Each side arm of a camera gimbal ends in two flat plates, 2 mm thick and 30 mm apart, with a 20 mm hole in each. Between them we need a housing for two ball bearings, 6 x 13 x 5 mm, one flush with each plate's outer face. A 6 mm shaft runs through.

The camera's cradle weighs 1.45 kg and hangs on two such arms. In a 3 g landing each takes about 21 N, acting 26.5 mm inboard of the housing's middle. On one arm the shaft also carries a belt pulley, 29 mm outboard of the housing's middle, and the belt pulls it along the arm with about 80 N. The plates are drawn together by screws elsewhere on the arm. On the other arm, two M3 nuts lie against the inside of a plate, 16.5 mm each side of the axis, and their corners come to within 13.3 mm of it.

Both bearings must be in line. Dry outdoor use; 80 a year.

Two bearings in line call for a turned part with both seats on one axis. I use 6061 bar, anodised outside the fits.

The housing is 34 mm long. At each end a 19.94 mm spigot centres it in the plate, and a 24 mm flange stops against the inner face, so the plates hold it without screws of its own. The flange stays 1.3 mm inside the nuts' corners.

Each seat is 5 mm deep and bored 0.008 mm under the bearing's 13 mm, for a light press. Behind it the bore drops to 11 mm, a shoulder that meets only the outer ring. The seat ends where the 3 mm flange ends, so flange and spigot back it all the way. Between the flanges the waist shrinks to 16 mm, which leaves a 2.5 mm wall. With the cradle's load inboard, the inner bearing takes 21 x 41 / 29 = 30 N. The belt loads the outer bearing of its arm more: 80 x 43.5 / 29 = 120 N. A bearing of this size has a static rating of about 440 N, so it stands both.

The part in build123d (millimetres):

```python
"""Tilt housing."""

from build123d import *

PLATE = 2
LEAD_IN = 0.4
SLIP = 0.06  # a spigot or pilot under its hole
SEAT = 0.008  # a bearing's seat under its ring, K7
CLAMP_H = 15
OVER_PLATE = CLAMP_H + PLATE
TILT_BEARING = (6, 13, 5)
SPIGOT = 20
HOUSING_D = 24


def turned(*profile):
    """A body of revolution about z from its (radius, z) corners."""
    with BuildPart() as part:
        with BuildSketch(Plane.XZ):
            Polygon(*profile, align=None)
        revolve(axis=Axis.Z)
    return part.part


def housing_bore(bearing):
    """The bore of a bearing housing from the top down: a seat at each end, and a shoulder behind each that meets the outer ring only."""
    seat, floor = (bearing[1] - SEAT) / 2, OVER_PLATE - bearing[2]
    upper = [(seat + LEAD_IN, OVER_PLATE), (seat, OVER_PLATE - LEAD_IN), (seat, floor), (bearing[1] / 2 - (2 if seat > 10 else 1), floor)]
    return upper + [(r, -z) for r, z in upper[::-1]]


def housing_skin(spigot, flange, flange_t, waist):
    """The outside of a housing from the bottom up: spigots for two plates, flanges between them, and a waist."""
    spigot = (spigot - SLIP) / 2
    low = [(spigot - LEAD_IN, -OVER_PLATE), (spigot, LEAD_IN - OVER_PLATE), (spigot, -CLAMP_H), (flange / 2, -CLAMP_H), (flange / 2, flange_t - CLAMP_H),
           (waist / 2, flange_t - CLAMP_H)]
    return low + [(r, -z) for r, z in low[::-1]]


TILT_HOUSING = (housing_skin(SPIGOT, HOUSING_D, 3, 16), housing_bore(TILT_BEARING))

result = turned(*TILT_HOUSING[0], *TILT_HOUSING[1])
```
